- The link between shoulder and elbow of an underwater arm that lifts 25 kg. It also houses the two hydraulic cylinders that move both joints. One a year.
- Datum: shoulder axis; z along the arm, y toward the back.
- Pivots: 20 mm pins at z = 0 and 730, in flanged bushes of 23 mm outside with 1.5 mm flanges. The knuckles between them are 126 mm wide.
- Cylinders: 54 mm barrels on the centreline, on 20 mm pins at (y -22, z 348) and (22, 380). Spacer cheeks beside them take M8 screws at (26, 343) and (-26, 385).
- The shoulder cylinder's far end swings at 75 mm radius from the shoulder, from 150° to 30° off the line to its pin. The elbow's swings at 70 mm, from 25° to 155°. Both pass the front.
- Hoses run alongside the barrels.
- Angle sensors: M4 screws at y = ±19 by each pivot, in the wall at -x only.
- Pin keepers: one M4 screw for each cylinder pin, in the same wall, at the pin's y and 15 mm further along z.
- Zinc anode: on an M6 stud in the back wall, at x = -20, z = 260.
- Push of each cylinder: up to 22.6 kN. Sea water.

With the cylinders inside, the link has to be a box that is open where they swing. I start from 150 x 120 mm rectangular tube with 10 mm walls, in 6061-T6, because nobody can mill a bore 800 mm long. The inside width of 130 mm takes the 126 mm knuckle and two bush flanges, with 1 mm to spare.

Front and back walls are cut away over the last stretch at each end, which turns the side walls into forks. A slot in the front, 116 mm wide narrowing to 60 mm, lets the shoulder cylinder swing out; a shorter one serves the elbow's.

The full push puts about 11.3 kN on each wall at a pivot: 11,300 / (23 x 10) = 49 MPa in bearing. Bending is far lower, so four large holes through the sides, 52 to 76 mm, save weight and let hands and water in.

Pivots and pin holes are bored and reamed in one setting through both walls, so that the pins line up.

CAD program (build123d, mm):

```python
"""Upper arm."""

import math
from build123d import *

UPPER_L = 730
UPPER_W = 150
UPPER_D = 120
UPPER_WALL = 10
ARM_HOLES = [(120, 76), (255, 66), (505, 62), (620, 52)]
ANCHOR_A, ANCHOR_B, ANCHOR_SCREWS, KEEPER_R = (-22, 348), (22, 380), [(26, 343), (-26, 385)], 15
PIN_D = 20
BUSH_D = 23
SENSOR_SCREW = 19
UPPER_ANODE = (-20, UPPER_D / 2, 260)
CLEAR = {3: 3.4, 4: 4.5, 5: 5.5, 6: 6.6, 8: 9, 10: 11, 12: 13.5, 16: 17.5}
X, Y, Z = Vector(1, 0, 0), Vector(0, 1, 0), Vector(0, 0, 1)
BASE, CUT = (Align.CENTER, Align.CENTER, Align.MIN), Mode.SUBTRACT


def at(origin, z=Z, x=None):
    return Location(Plane(origin, x_dir=x, z_dir=z))


def outline(corners, plane=Plane.XY):
    """A sketch through corners (u, v), or (u, v, radius) where they are rounded."""
    points, ends = [Vector(*c[:2]) for c in corners], []
    for k, corner in enumerate(corners):
        here, r = points[k], corner[2] if len(corner) > 2 else 0
        back, on = (points[k - 1] - here).normalized(), (points[(k + 1) % len(points)] - here).normalized()
        half = math.radians(back.get_angle(on)) / 2
        reach = r / math.tan(half)
        ends.append((here + back * reach, here + (back + on).normalized() * (r / math.sin(half) - r), here + on * reach) if r else (here, None, here))
    with BuildSketch(plane) as sketch:
        with BuildLine():
            for k, (start, middle, end) in enumerate(ends):
                if (start - ends[k - 1][2]).length > 1e-6:
                    Line(ends[k - 1][2], start)
                if middle is not None:
                    ThreePointArc(start, middle, end)
        make_face()
    return sketch.sketch


def oblong(u0, u1, v0, v1, r=0):
    return [(u0, v0, r), (u1, v0, r), (u1, v1, r), (u0, v1, r)]


def centred(w, h, r=0):
    return oblong(-w / 2, w / 2, -h / 2, h / 2, r)


def mirrored(half):
    """The corners of one half, followed by those of the other."""
    return half + [(-c[0], *c[1:]) for c in reversed(half)]


def prism(corners, start, end, plane=Plane.XY, mode=Mode.ADD):
    extrude(outline(corners, plane.offset(start)), amount=end - start, dir=plane.z_dir, mode=mode)


def rods(d, length, points, way=Z, mode=Mode.ADD):
    with Locations(*[at(p, way) for p in points]):
        Cylinder(d / 2, length, align=BASE, mode=mode)


def holes(d, depth, points, way=Z):
    rods(d, depth, points, way, CUT)


half, deep, inner = UPPER_W / 2, UPPER_D / 2, UPPER_W / 2 - UPPER_WALL
with BuildPart() as arm:
    prism(centred(UPPER_W, UPPER_D, 8), -50, UPPER_L + 40)
    prism(centred(2 * inner, UPPER_D - 2 * UPPER_WALL), -50, UPPER_L + 40, mode=CUT)
    prism(mirrored([(44, -46, 42), (deep, 118), (deep, UPPER_L - 158), (34, UPPER_L + 36, 34)]), -half, half, Plane.YZ, Mode.INTERSECT)
    for end, root in ((-60, 130), (UPPER_L + 50, UPPER_L - 170)):
        prism(mirrored([(inner, end), (inner, root, 12)]), -deep, deep, Plane.XZ, CUT)
    prism(mirrored([(58, 100), (58, 200, 20), (30, 230, 20), (30, 335, 12)]), 0, deep, Plane.XZ, CUT)  # the shoulder cylinder swings out through the front
    prism(oblong(-30, 30, UPPER_L - 200, UPPER_L - 140, 20), 0, deep, Plane.XZ, CUT)
    for z, d in ARM_HOLES:
        holes(d, UPPER_W, [(-half, 0, z)], X)
    holes(BUSH_D, UPPER_W, [(-half, 0, 0), (-half, 0, UPPER_L)], X)
    holes(PIN_D + 0.02, UPPER_W, [(-half, *ANCHOR_A), (-half, *ANCHOR_B)], X)
    holes(CLEAR[8], UPPER_W, [(-half, *p) for p in ANCHOR_SCREWS], X)
    holes(4, UPPER_WALL, [(-half, s * SENSOR_SCREW, z) for s in (-1, 1) for z in (0, UPPER_L)] + [(-half, y, z + KEEPER_R) for y, z in (ANCHOR_A, ANCHOR_B)], X)
    holes(6, UPPER_WALL, [UPPER_ANODE], -Y)

result = arm.part
```
